Beside the cutting head of a wire stripper, a hand lever has to turn a shaft clockwise by 120° to lift the outlet roller, against about 0.75 N·m (estimated, to be tested). From the shaft's axis the cutter's side is 19 mm to the right, and a thumbwheel, centred 31 mm below and 23 to 33 mm to the left, stands 5.5 mm out of the front plate. Forward from that plate, the 8 mm shaft ends at 9.1 mm and has a cross hole at 6.3 mm, upright when the roller is down, for a 3 × 20 mm pin; a 10 × 14 mm wave spring round it works at 3.3 mm length, and a 0.5 mm dial film has a 23 mm hole to be covered; yearly need is 500, for dry workshops.

With the cutter 19 mm away on the right, a two-ended grip would have to be shorter than that on each side. I use a single arm on the left instead. Its tip is centred 30 mm from the axis, where 0.75 / 0.030 = 25 N turns it.

The cross hole stands 30° off the arm's line. The arm therefore swings from 30° left of straight down to 30° left of straight up, always away from the cutter. The 8 mm high hub holds it 9.3 mm off the plate, at least 3.8 mm clear of the thumbwheel.

The hub is 26 mm across: it hides the film's hole and stays 6 mm from the cutter. Its back is recessed for the wave spring, and the blind bore keeps the front plain.

The tapered outline isn't round, so it is milled from flat brass bar, with hub and bore from one set-up, then polished and chrome plated.

The part in build123d (millimetres):

```python
"""Lift lever. Stands beside the cutter, and swings on the side away from it.

z = 0 is the hub's back, 1.3 in front of the plate; z points to the operator, and the arm lies along +x.
KNOB_BACK and KNOB_PIN_Y are counted from the plate, negative towards the operator.
"""

from math import asin, cos, degrees, radians, sin
from build123d import *

DOWN = (0, 0, -1)
PIN_FIT = 0.02
LEAD_IN = 0.3
CHAMFER = 0.5
KNOB_BACK = -1.3
KNOB_PIN_Y = -6.3
KNOB_BORE_L = 8
KNOB_RIM_D = 26
LIFT_LEVER_L, LIFT_LEVER_TIP_R, LIFT_LEVER_T, LIFT_LEVER_H, LIFT_LEVER_TILT = 30, 4, 8, 16, 120  # at the outlet
KNOB_RECESS_D = 14.5
KNOB_RECESS_L = 2
CAM_SHAFT_D = 8
CAM_PIN_D = 3
ON = (Align.CENTER, Align.CENTER, Align.MIN)
UNDER = (Align.CENTER, Align.CENTER, Align.MAX)


def across(y):
    """The plane of x and z at this y; it faces -y, square to the shaft."""
    return Plane.XZ.offset(-y)


def level(z):
    return Plane.XY.offset(z)


def polar(radius, angle):
    return radius * cos(radians(angle)), radius * sin(radians(angle))


def drill(plane, points, d, depth):
    """Holes into the face that the plane lies on; a negative depth, into a face that looks the other way."""
    with Locations(*[plane.location * Pos(*p) for p in points]):
        Cylinder(d / 2, abs(depth), align=UNDER if depth > 0 else ON, mode=Mode.SUBTRACT)


def lead_in(plane, points, d, way=1):
    """Chamfers the mouths of holes; way is -1 in a face that looks the other way."""
    with Locations(*[plane.location * Pos(*p) * Rot(180 * (way < 0), 0, 0) for p in points]):
        Cone(d / 2 - LEAD_IN, d / 2 + LEAD_IN, 2 * LEAD_IN, align=UNDER, mode=Mode.SUBTRACT)


def ream(plane, points, d, depth):
    """Blind seats, with the drill a little deeper."""
    way = 1 if depth > 0 else -1
    drill(plane, points, d, depth)
    drill(plane, points, round(d - 0.2, 1), depth + 0.6 * way)
    lead_in(plane, points, d, way)


def round_two(r0, r1, centres):
    """The outline drawn taut round a circle at the origin and one on +x."""
    angle = 90 + degrees(asin((r1 - r0) / centres))
    (x0, y0), (x1, y1) = polar(r0, angle), polar(r1, angle)
    with BuildSketch(mode=Mode.PRIVATE) as sketch:
        with BuildLine():
            ThreePointArc((x0, y0), (-r0, 0), (x0, -y0))
            Line((x0, -y0), (centres + x1, -y1))
            ThreePointArc((centres + x1, -y1), (centres + r1, 0), (centres + x1, y1))
            Line((centres + x1, y1), (x0, y0))
        make_face()
    return sketch.sketch


def seat_cam_shaft(tilt):
    """The recess for the wave spring that keeps the lever set, the shaft's bore, and the hole of the cross pin"""
    drill(level(0), [(0, 0)], KNOB_RECESS_D, -KNOB_RECESS_L)
    ream(level(KNOB_RECESS_L), [(0, 0)], CAM_SHAFT_D, KNOB_RECESS_L - KNOB_BORE_L)
    drill(Plane(Rot(0, 0, tilt) * across(-KNOB_RIM_D).location), [(0, KNOB_BACK - KNOB_PIN_Y)], CAM_PIN_D - PIN_FIT, 2 * KNOB_RIM_D)


with BuildPart() as part:
    Cylinder(KNOB_RIM_D / 2, LIFT_LEVER_H - LIFT_LEVER_T, align=ON)
    extrude(level(LIFT_LEVER_H) * round_two(KNOB_RIM_D / 2, LIFT_LEVER_TIP_R, LIFT_LEVER_L), LIFT_LEVER_T, dir=DOWN)
    chamfer(part.edges().group_by(Axis.Z)[-1], CHAMFER)
    seat_cam_shaft(LIFT_LEVER_TILT)

result = part.part
```
